- A fixed axle that carries a roller under the upper run of a robot's track.
- Datum: the outer face of an 8 mm side plate with a 10 mm reamed hole.
- Behind the plate, a 4 mm spacer and an M10 lock nut 11.4 mm high clamp the axle.
- The roller runs on two 10 x 22 x 6 bearings with a 24 mm spacer between their inner rings. This 36 mm stack starts 41 mm out from the plate. The inner rings are 13.8 mm across.
- An M6 x 12 screw with a 13.6 mm flange holds the stack on from the outer end.
- Load: allow 100 N down at the roller's middle, 59 mm from the plate.
- Outdoors, in mud and spray.
- 600 a year.

This is a cantilever with a bearing seat at one end and a clamped stud at the other. I turn it from 16 mm hexagon bar in stainless 303, which machines freely and needs no plating in the wet.

The hexagon stays for the first 8 mm, as spanner flats and as a broad shoulder on the plate. The bar then drops to 13.5 mm up to the bearing shoulder at 41 mm. That stays under the 13.8 mm inner ring, so the shoulder touches nothing that turns.

The seat is 9.99 mm across and 35.6 mm long, 0.4 mm shorter than the stack, so the end screw clamps the rings and not the axle. Its M6 hole is 15 mm deep. The 26 mm stud has a 9.98 mm shank through the plate and M10 behind it. At the plate, 100 N x 59 mm gives about 60 MPa of bending in the shank.

The part in FreeCAD (millimetres):

```python
"""Roller axle."""

import math

import FreeCAD as App
import Part
from FreeCAD import Vector

COARSE = {2.5: 0.45, 3: 0.5, 4: 0.7, 5: 0.8, 6: 1, 8: 1.25, 10: 1.5}  # thread pitches, ISO 261
LEAD_IN = 0.5
TRACK_Y = 217
WHEEL_W = 36  # over a pair of discs
BEARING_6900 = (10, 13.8, 22, 6)  # bore, over the inner ring, outside, width
WHEEL_Y = TRACK_Y - WHEEL_W / 2  # inner face
HULL_Y = 150
PLATE_T = 8
PLATE_Y = HULL_Y + PLATE_T  # outer face
HEX_AF = 16
STUD_L = 26
AXLE_HEX = 8
AXLE_D = 13.5
END_THREAD_L = 15


def half_section(corners):
    """Half of a round piece's section, from (radius, height) corners."""
    points = [Vector(r, 0, z) for r, z in corners]
    return Part.Face(Part.makePolygon(points + points[:1]))


def hexagon(across_flats, z=0):
    radius = across_flats / 2 / math.cos(math.pi / 6)
    points = [Vector(radius * math.cos(i * math.pi / 3), radius * math.sin(i * math.pi / 3), z) for i in range(6)]
    return Part.Face(Part.makePolygon(points + points[:1]))


def shaft_end(diameter, z, way):
    """The chamfered end of a shaft that points up (1) or down (-1), from its side to its face."""
    edge = LEAD_IN if diameter % 1 else 0.6 * COARSE.get(diameter, 1.5) + 0.1
    return [(diameter / 2, z - way * edge), (diameter / 2 - edge, z)]


SEAT_D = BEARING_6900[0] - 0.01
STUD = [*shaft_end(10, -STUD_L, -1)[::-1], (5, -PLATE_T), (4.99, -PLATE_T), (4.99, 0)]  # M10 behind a shank that fits the side plate


def axle_nose(shoulder, seat=WHEEL_W - 0.4):
    return [(AXLE_D / 2, AXLE_HEX), (AXLE_D / 2, shoulder), (SEAT_D / 2, shoulder), *shaft_end(SEAT_D, shoulder + seat, 1)]


tail = STUD
across_flats = HEX_AF
nose = axle_nose(WHEEL_Y - PLATE_Y)
thread = 6
depth = END_THREAD_L

pin = hexagon(across_flats).extrude(Vector(0, 0, nose[0][1]))
section = half_section([(0, tail[0][1]), *tail, *nose, (0, nose[-1][1])])
pin = pin.fuse(section.revolve(Vector(0, 0, 0), Vector(0, 0, 1), 360))
pin = pin.cut(Part.makeCylinder(thread / 2, depth, Vector(0, 0, nose[-1][1]), Vector(0, 0, -1)))

result = pin.removeSplitter()
Part.show(result)
```
